An engine stand rolls on fixed wheels that each bear up to about 3 kN, slowly and for short distances, over concrete with oil and swarf on it. The wheel turns on a plain steel bush, 16 mm across, clamped in a fork with 38 mm between its blades. The axle's centre is 40 mm above the floor. The stands use 30,000 of these wheels a year, and nobody will service them.

Grey iron suits a slow, heavily loaded wheel: it runs on a steel bush without a bearing, shrugs off oil, and is cheap to sand cast at 30,000 a year.

The axle height makes it 80 mm across. The tread is 30 mm wide with 2 mm chamfers, so its edges don't chip. The hub is longer, 36 mm, so that it and not the rim rubs on the fork, with 1 mm of play on each side. On the bush the pressure is 3,000/(16 x 36) = 5 MPa.

Between hub and rim there is an 8 mm web, with 3 mm fillets at its corners. The hub's outside and the rim's inside are drafted by 1.5 mm, so the pattern draws from both halves of the mould. The hub is cast solid, fed by a riser, and then bored to 16.5 mm, which gives the bush 0.5 mm of running clearance. The tread is turned in the same chucking, true to the bore.

CAD program (CadQuery, mm):

```python
"""Wheel."""

import cadquery as cq

CORNER_R = 3
WHEEL_D, WHEEL_W, WHEEL_BORE, TREAD_CHAMFER = 80, 30, 16.5, 2
HUB_D, HUB_L, RIM_T, WEB_T, WEB_DRAFT = 28, 36, 6, 8, 1.5

rim, hub, face = WHEEL_D / 2 - RIM_T, HUB_D / 2, HUB_L / 2

half = (
    cq.Workplane("XZ")
    .polyline([
        (0, 0), (WHEEL_D / 2, 0), (WHEEL_D / 2, WHEEL_W / 2 - TREAD_CHAMFER),
        (WHEEL_D / 2 - TREAD_CHAMFER, WHEEL_W / 2), (rim, WHEEL_W / 2),
        (rim - WEB_DRAFT, WEB_T / 2), (hub + WEB_DRAFT, WEB_T / 2), (hub, face),
        (0, face),
    ])
    .close()
    .revolve(360, (0, 0), (0, 1))
    .edges("%CIRCLE")
    .filter(lambda e: abs(e.Center().z - WEB_T / 2) < 0.001)
    .fillet(CORNER_R)
)

wheel = (
    half.mirror("XY", union=True)
    .faces(">Z").workplane(origin=(0, 0, 0)).hole(WHEEL_BORE)
)

result = wheel
```
